The lid of a pool robot is held shut by this part, which a wet hand lifts from a finger pocket in front and which must snap in when the lid is dropped. Its axis runs across the lid on two 3 mm pins that stand out from ears at x ±62 to x ±65.3. In the fixed cover, an upright wall 2.5 mm thick stands 11 mm ahead of the axis, with two windows 10 mm wide at x ±32; their upper edges slope from 6 mm below the axis at the front to 9 mm below at the back. Springs of 6.5 mm diameter and 32 mm free length stand at x ±52, 17 mm behind the axis, on a floor 27.8 mm below it. Stops on the lid meet it there level with the axis. It may swing 25 degrees. Behind it, the lid's edge is hollowed at 12.6 mm about the axis. Floats lift the lid with only about 1.4 N. Sun, chlorine, 60,000 a year.

The latch lies in the sun and forms part of the robot's top, so it is moulded in ASA and follows the roof's curve. One slide forms the hooks' barbs, and two side pins form the 3.3 mm pivot holes.

The lip is 132 mm wide, so several fingers fit under it. Two hooks, about 7.6 mm wide, hang from it in front of the cover's wall. Their barbs, about 3.6 mm wide, point rearward into the windows and have 45 degree undersides, so a falling lid pushes them aside. Their upper faces run parallel to the windows' sloping edges.

Behind the axis, two tails carry short pegs that centre the springs. The springs push the tails up, which swings the hooks into the windows until the tails meet the lid's stops. The rear edge is upright. Its upper corner turns at 12.2 mm about the axis and dips under the lid, so no wide gap opens.

The part in CadQuery (millimetres):

```python
"""Latch. x runs across from the robot's middle, y rearward and z up; the pivot axis lies at y 71, z 228."""

import math
import cadquery as cq

WALL = 2.5  # thickness of the latch's top and tails
FINE = 0.6  # draft, in degrees
ROOF = [(-52, 135), (-31, 171), (-15, 190), (0, 203), (25, 218), (54, 231), (88, 241), (135, 249), (184, 254), (229, 256), (275, 256), (350, 251)]  # y, z
ROOF_CROWN = 8
LATCH_HALF, LATCH_FRONT, LATCH_REAR, LATCH_LIP_Z, HOOK_X = 66, 52, 77.6, 223, 32
LATCH_Y = 71
LATCH_Z = 228
LATCH_PIN = (3, 10)
SPRING_AT, TAIL_X, TAIL_Z, TAIL_END, LATCH_EAR_X = (52, 88), (43, 57), 225.5, 92, 62


def tan(degrees):
    return math.tan(math.radians(degrees))


def prism(points, length):
    """An outline in y and z, carried along x from the middle."""
    return cq.Workplane("YZ").polyline(points).close().extrude(length)


def roof(depth=0.0):
    """All that lies under the crowned top."""
    spots, sections = [cq.Vector(*p) for p in ROOF], []
    ways = [(spots[min(k + 1, len(spots) - 1)] - spots[max(k - 1, 0)]).normalized() for k in range(len(spots))]
    for x, drop in ((-180, ROOF_CROWN), (0, 0), (180, ROOF_CROWN)):
        line = [cq.Vector(x, p.x + w.y * depth + drop, p.y - w.x * depth - drop) for p, w in zip(spots, ways)]
        foot = [line[-1], cq.Vector(x, 370, 40), cq.Vector(x, -90, 40), line[0]]
        edges = [cq.Edge.makeSpline(line), *(cq.Edge.makeLine(a, b) for a, b in zip(foot, foot[1:]))]
        sections.append(cq.Wire.assembleEdges(edges))
    return cq.Workplane(obj=cq.Solid.makeLoft(sections))


HOOK, BARB = [(53.8, 229.4), (54.4, 213), (57.2, 213), (57.4, 230.2)], [(56, 213), (57.6, 213), (62.4, 217.8), (56, 225.8)]  # y, z


def upright(x0, x1):
    """A slab across the latch that narrows downward by its draft."""
    inset = (238 - 210) * tan(FINE)
    points = [(x0, 238), (x0 + inset, 210), (x1 - inset, 210), (x1, 238)]
    return cq.Workplane("XZ").polyline(points).close().extrude(-140)


def make_latch():
    # crowned top with its front lip
    front, rear = LATCH_FRONT, LATCH_REAR
    plan = cq.Sketch().rect(2 * LATCH_HALF, rear - front).vertices().fillet(2)
    latch = (
        cq.Workplane("XY", origin=(0, (front + rear) / 2, LATCH_LIP_Z))
        .placeSketch(plan)
        .extrude(250 - LATCH_LIP_Z, taper=FINE)
        .intersect(roof())
    )
    inner = front + 2.2
    hollow = (
        cq.Workplane("XY", origin=(0, (inner + 90) / 2, 220))
        .rect(140, 90 - inner)
        .extrude(30, taper=FINE)
        .intersect(roof(WALL))
    )
    latch = latch.cut(hollow)

    # rear edge rounded about the pivot axis
    corner = (
        cq.Workplane("YZ", origin=(-70, 0, 0))
        .polyline([(LATCH_Y + 1, 230), (90, 230), (90, 250), (LATCH_Y + 1, 250)])
        .close()
        .extrude(140)
    )
    round_rear = cq.Workplane("YZ", origin=(-71, LATCH_Y, LATCH_Z)).circle(24.4 / 2).extrude(142)
    latch = latch.cut(corner.cut(round_rear))

    # hook, ear, tail and spring peg of one side
    hook = prism(HOOK, LATCH_HALF).intersect(upright(HOOK_X - 4, HOOK_X + 4))
    barb = prism(BARB, LATCH_HALF).intersect(upright(HOOK_X - 2, HOOK_X + 2))
    ear = [(LATCH_Y - 3.8, LATCH_Z - 3.8), (LATCH_Y + 3.8, LATCH_Z - 3.8), (LATCH_Y + 4, 235.6), (LATCH_Y - 4, 233.2)]
    ear = prism(ear, 70).edges("|X and <Z").fillet(3.7).intersect(upright(LATCH_EAR_X + 0.2, LATCH_EAR_X + 3.6))
    tail = [(74.6, 235.8), (74.8, TAIL_Z), (TAIL_END, TAIL_Z), (TAIL_END, TAIL_Z + WALL), (78, TAIL_Z + WALL), (77.3, 236.4)]
    tail = prism(tail, 70).intersect(upright(*TAIL_X))
    peg = cq.Workplane(
        obj=cq.Solid.makeCone(2, 2 - 3.5 * tan(8), 3.5, cq.Vector(*SPRING_AT, TAIL_Z + 1), cq.Vector(0, 0, -1))
    )
    for feature in (hook, barb, ear, tail, peg):
        latch = latch.union(feature).union(feature.mirror("YZ"))

    pin_hole = (
        cq.Workplane("YZ", origin=(LATCH_EAR_X, LATCH_Y, LATCH_Z))
        .circle((LATCH_PIN[0] + 0.3) / 2)
        .extrude(4)
    )
    return latch.cut(pin_hole).cut(pin_hole.mirror("YZ"))


result = make_latch()
```
